- The part carries a glass code disc on the tail of a motor shaft and clamps the bearing's inner ring behind it.
- Datum: rear face of a shim (15 × 21 mm) that lies on that ring; distances away from the motor.
- Shaft tail: 14.98 mm, ends at 5.7, with an M3 thread in its end and a 2 mm dowel 5.2 mm off the axis, 3 mm proud.
- Disc: 40 mm outside, 12 mm bore, 1 mm thick, underside at 12.8. It is centred on the turning shaft and then glued, so it needs slight play.
- A fixed board lies across the axis at 15.7. Under it, 17 mm off the axis, hangs the glass mask through which the disc is read; its underside is at 14.3.
- Around it: a fixed plate with a 24 mm bore near the shim, and a lamp tower 11.9 mm from the axis.
- Speed up to 4500 rpm; about 90 °C.
- 50,000 a year.

Any wobble of the disc becomes position error, so the bore, the face that lies on the shim, the disc's seat and the spigot are turned in one chucking. 6061-T6 cuts cleanly and adds little inertia.

The bore is 15 H6, about 0.02 mm over the tail. It is 6.4 mm deep for 5.7 mm of shaft. The hub therefore bottoms on the shim and clamps the bearing ring, not the shaft's end. The outside is 20 mm, which clears the plate by 2 mm and the lamp tower by 1.9 mm.

The disc rests on a ring 4 mm wide. Its spigot is 11.92 mm, which gives 0.08 mm of play for centring. The M3 screw pulls on a 2.5 mm web, with its head sunk below the hub's end at 14.0, and 1.7 mm remains to the board. A 2.1 mm hole takes the dowel and is deep enough that the pin never bottoms.

The model, in FreeCAD:

```python
"""Disc hub."""

import FreeCAD as App
import Part
from FreeCAD import Vector

DOWEL_L = 8
DOWEL_IN = 5
DOWEL_HOLE = 2.1
HUB_DOWEL = (5.2, 0)
REAR_BEARING = (15, 35, 11, 21.4)
REAR_BEARING_AT = 94
M3_CLEAR = 3.4
HUB_D, HUB_BORE_L, HUB_WEB, HUB_SINK, HUB_SPIGOT_L, DISC_PLAY = 20, 6.4, 2.5, 6.5, 1.2, 0.08  # the play is the room to centre the disc's tracks on the shaft
GAP_SHIM = (15, 21, 0.3)  # chosen from 0.1 to 0.5 thick, so that the disc runs 0.5 under the mask
DISC_AT = 118.1
DISC_BORE = 12
RETAINER_AT = REAR_BEARING_AT + REAR_BEARING[2]
HUB_AT = RETAINER_AT + GAP_SHIM[2]
HUB_L = DISC_AT - HUB_AT + HUB_SPIGOT_L
DOWEL_OUT = DOWEL_L - DOWEL_IN


bore, out, spigot, seat = REAR_BEARING[0] / 2, HUB_D / 2, (DISC_BORE - DISC_PLAY) / 2, DISC_AT - HUB_AT
hub = Part.makeCylinder(out, seat)
hub = hub.fuse(Part.makeCylinder(spigot, HUB_L - 0.3 - seat, Vector(0, 0, seat)))
hub = hub.fuse(Part.makeCone(spigot, spigot - 0.3, 0.3, Vector(0, 0, HUB_L - 0.3)))
hub = hub.cut(Part.makeCylinder(bore, HUB_BORE_L))
hub = hub.cut(Part.makeCone(bore + 0.3, bore, 0.3))

hub = hub.cut(Part.makeCylinder(M3_CLEAR / 2, HUB_L))
hub = hub.cut(Part.makeCylinder(HUB_SINK / 2, HUB_L - HUB_BORE_L - HUB_WEB, Vector(0, 0, HUB_BORE_L + HUB_WEB)))
hub = hub.cut(Part.makeCylinder(DOWEL_HOLE / 2, DOWEL_OUT, Vector(*HUB_DOWEL, HUB_BORE_L)))

result = hub.removeSplitter()
Part.show(result)
```
